- Sits under the floor that a drone's lift motor stands on, between that floor and the motor's screws.
- The floor is printed nylon, 3.5 mm thick and flat underneath. Four M3 screws on a 25 mm circle come up through it into the motor. Their heads are 5.5 mm across, and each is tightened to about 1 kN.
- Two 11 mm holes in the floor must stay open: one on the motor's axis, one centred 21 mm from it, midway between two screws.
- The motor lifts with up to 48 N, turns with up to 1.1 N m, and vibrates and warms up.
- Four per aircraft, so 240 a year.

Nylon creeps under a screw head. One head bears on about 15 mm², so 1 kN presses with 68 MPa, more than the nylon can hold for long, and the motor would work loose. A metal plate shared by all four screws bears on about 490 mm², which brings the average down to 8 MPa.

I cut it by laser from 1.5 mm aluminium, 25 mm square with 3 mm corners. The screws sit toward the corners, 8.8 mm from each centre line, so the heads lie wholly on the plate with 0.9 mm to spare. The flat sides face the outer lead hole, whose near edge is 15.5 mm from the axis. The plate ends at 12.5 mm and leaves it 3 mm clear.

The screw holes are 3.4 mm, and an 11 mm hole in the middle matches the floor's. Tumbling takes off burrs that would dig into the nylon.

The model, in build123d:

```python
"""Backing plate."""

import math
from types import SimpleNamespace as Sizes
from build123d import *

CLEAR = {2: 2.4, 2.2: 2.5, 2.5: 2.9, 3: 3.4, 4: 4.5}  # clearance holes
LEAD_HOLE = 11
BACKING = Sizes(side=25, thick=1.5)  # spreads the motor screws' clamp over the nylon
LIFT = Sizes(d=58, base=4, bell=21, top=26, stack=(7, 18), stator=50, teeth=18, magnets=24, shaft=5, bearing=13, wide=4, bolts=25, nose=0)


def polar(radius, degrees):
    return radius * math.cos(math.radians(degrees)), radius * math.sin(math.radians(degrees))


def circle_of(diameter, count, first=0):
    return [polar(diameter / 2, first + 360 * k / count) for k in range(count)]


def rounds(d, places):
    """Round holes, in a sketch."""
    with Locations(*places):
        Circle(d / 2, mode=Mode.SUBTRACT)


with BuildPart() as plate:
    with BuildSketch():
        RectangleRounded(BACKING.side, BACKING.side, 3)
        rounds(CLEAR[3], circle_of(LIFT.bolts, 4, 45))
        rounds(LEAD_HOLE, [(0, 0)])
    extrude(amount=BACKING.thick)

result = plate.part
```
